On a racing boat's transom, a bracket holds the strut that carries the propeller shaft and lets its angle be set. Datum: the shaft's axis at the transom's outer face.

- Strut: a 4 mm thick upright web, reaching 35 up, over a 10 mm barrel on the axis; both begin 6.5 aft. It pivots on an M3 screw 10.5 aft and 10.5 up, and is clamped by another 18 aft and 30 up, through a 5.2 mm hole in the web. Adjustment 3 degrees each way.
- A 7.94 mm tube passes through along the axis.
- Transom holes of 3.4 mm: 10.5 to each side, at 4 and 23.5 up.
- The keel is 10 below the axis; the bottom rises outward at 24 degrees.
- Neighbours begin 15 to each side and 37 up. Posts beside the bracket reach 26 up, and the clamp must be worked over them.
- Thrust: 56 N forward along the axis.
- Fresh and salt water.
- 600 a year, half of them for spares kits.

The strut must tilt but not rock sideways, so two cheeks hold its web in a slot. The slot is 4.1 mm for the 4 mm web, and the cheeks are 2.45 mm each, thin enough for the clamp screw to pull them onto it.

Thrust acts 10.5 mm below the pivot: 56 × 10.5 = 590 N mm. The clamp is 20.9 mm from the pivot, so it has to hold only 28 N by friction. Its hole is 30 mm up, where a key passes over the posts.

Foot and cheeks are milled in one piece from 6061-T6, anodised against salt. The foot is 3.5 mm thick, 28 mm wide and 42 high. Its lower corners are cut away to stay on the transom above the sloping bottom. The tube's hole is 8.3 mm, which leaves room for sealant. The pivot and clamp holes are 3.2 mm, closer than the 3.4 mm foot holes, because they locate the strut's pivot and the middle of its adjustment. The web's 5.2 mm hole leaves the clamp screw 1.1 mm each way, which is 3 degrees at 20.9 mm from the pivot.

CAD program (CadQuery, mm):

```python
"""Stinger bracket."""

import cadquery as cq

CLEAR = {3: 3.4, 4: 4.5}
SNUG = 3.2
STUFFING_PASS = 8.3  # the tube's holes in transom and bracket, filled with epoxy and sealant
TRIM_PIVOT = (10.5, 10.5)
TRIM_CLAMP = (18, 30)
CHEEK_TOP = 35
WEB_T = 4
STINGER_FOOT, STINGER_FOOT_T, STINGER_SCREWS = ((5, -7), (14, -2), (14, 27), (6, CHEEK_TOP)), 3.5, ((10.5, 4), (10.5, 23.5))
CHEEK_GAP, CHEEK_Y, CHEEK = WEB_T + 0.1, 4.5, ((0, 6.5), (24, 6.5), (24, CHEEK_TOP), (0, CHEEK_TOP))


def mirrored(half):
    """A whole outline from its half on the positive side."""
    return [*half, *((-a, b) for a, b in half[::-1] if a)]


SIDES = (1, -1)
STINGER_HOLES = [(side * y, z) for side in SIDES for y, z in STINGER_SCREWS]


foot = (
    cq.Workplane("YZ")
    .polyline(mirrored(STINGER_FOOT)).close()
    .extrude(STINGER_FOOT_T)
    .edges("|X").fillet(3)
)
cheeks = (
    cq.Workplane("XZ")
    .polyline(CHEEK).close()
    .extrude(CHEEK_Y, both=True)
    .edges("|Y and >X").fillet(5)
)
gap = (
    cq.Workplane("XY", origin=(STINGER_FOOT_T, 0, 0))
    .box(50, CHEEK_GAP, 100, centered=(False, True, True))
)
stuffing_hole = cq.Workplane("YZ").circle(STUFFING_PASS / 2).extrude(STINGER_FOOT_T)
screw_holes = (
    cq.Workplane("YZ")
    .pushPoints(STINGER_HOLES)
    .circle(CLEAR[3] / 2)
    .extrude(STINGER_FOOT_T)
)
trim_holes = (
    cq.Workplane("XZ")
    .pushPoints([TRIM_PIVOT, TRIM_CLAMP])
    .circle(SNUG / 2)
    .extrude(CHEEK_Y, both=True)
)

result = foot.union(cheeks).cut(gap).cut(stuffing_hole).cut(screw_holes).cut(trim_holes)
```
